We need the small gear that tells a driverless cart carrier where its drive wheel points. It meshes with the steering gear (module 2, 20 degrees, 125 teeth) and turns a multiturn encoder.

Take the steering gear's lower face as z = 0; its teeth reach up to z = 16. The encoder's axis is 150 mm from the gear's. Its 8 mm shaft hangs down to z = 9.9, and has a flat 0.8 mm deep from z = 17.9 to 25.9. The encoder's body starts at z = 33.9.

Steering swings 90 degrees each way at 60 degrees/s. The only load is the encoder's drag, but a slip on the shaft would steer the vehicle wrongly. The place is dry and closed. 150 a year.

The centre distance fixes the count: 2 x 150 / 2 - 125 = 25 teeth. The encoder then makes 1.25 turns each way, which a multiturn type follows.

With so little load, 10 mm of face is enough. I set it from z = 3 to 13, inside the gear's 16, so small height errors don't matter. C45 is turned, reamed to 8 mm and hobbed, with each tooth 0.12 mm thin for backlash, then blackened.

A plain 32 mm hub runs up through the teeth to 26 mm in all, which ends 4.9 mm under the encoder. One M5 set screw sits 19 mm up, clear of the teeth and on the shaft's flat, so the gear can't slip round. The hub's 12 mm wall gives that screw about 11 mm of thread.

The part in build123d (millimetres):

```python
"""Sensor pinion. Here z = 0 is its own lower face, 3 mm above the steering gear's."""

import math
from build123d import *

MODULE = 2
PINION_TEETH = 25
BACKLASH = 0.12
SENSE_T = 10
SENSE_L = 26
SENSE_HUB = 32
SENSE_BORE = 8
UP = (Align.CENTER, Align.CENTER, Align.MIN)
DOWN = (Align.CENTER, Align.CENTER, Align.MAX)


def polar(r, angle):
    return (r * math.cos(math.radians(angle)), r * math.sin(math.radians(angle)))


def holes(plane, points, d, depth):
    """Holes that start on a plane; a positive depth goes against its normal."""
    with Locations(plane), Locations(*points):
        Cylinder(d / 2, abs(depth), align=DOWN if depth > 0 else UP, mode=Mode.SUBTRACT)


def stack(*steps, z=0):
    """Cylinders (diameter, length), one on the other along z."""
    for d, length in steps:
        with Locations((0, 0, z)):
            Cylinder(d / 2, length, align=UP)
        z += length


def gear_outline(teeth):
    """Involute teeth of 20 degrees, with a tooth on +x."""
    pitch_r = MODULE * teeth / 2
    base, tip, root = pitch_r * math.cos(math.radians(20)), pitch_r + MODULE, pitch_r - 1.25 * MODULE

    def half(r):
        rolled = [math.tan(a) - a for a in (math.radians(20), math.acos(min(base / r, 1)))]
        return math.degrees((math.pi * MODULE / 2 - BACKLASH) / (2 * pitch_r) + rolled[0] - rolled[1])

    low, step = max(base, root), 360 / teeth
    with BuildLine() as tooth:
        for side in (-1, 1):
            ThreePointArc(*[polar(r, side * half(r)) for r in (low, (low + tip) / 2, tip)])
            if low > root:
                Line(polar(root, side * half(low)), polar(low, side * half(low)))
        Line(polar(tip, -half(tip)), polar(tip, half(tip)))
        Line(polar(root, half(low)), polar(root, step - half(low)))
    return Face(Wire([edge.rotate(Axis.Z, k * step) for k in range(teeth) for edge in tooth.edges()]))


with BuildPart() as pinion:
    extrude(gear_outline(PINION_TEETH), SENSE_T, dir=(0, 0, 1))
    stack((SENSE_HUB, SENSE_L))
    holes(Plane.XY, [(0, 0)], SENSE_BORE, -SENSE_L)
    holes(Plane.YZ, [(0, SENSE_L - 7)], 5, SENSE_HUB / 2)

result = pinion.part
```
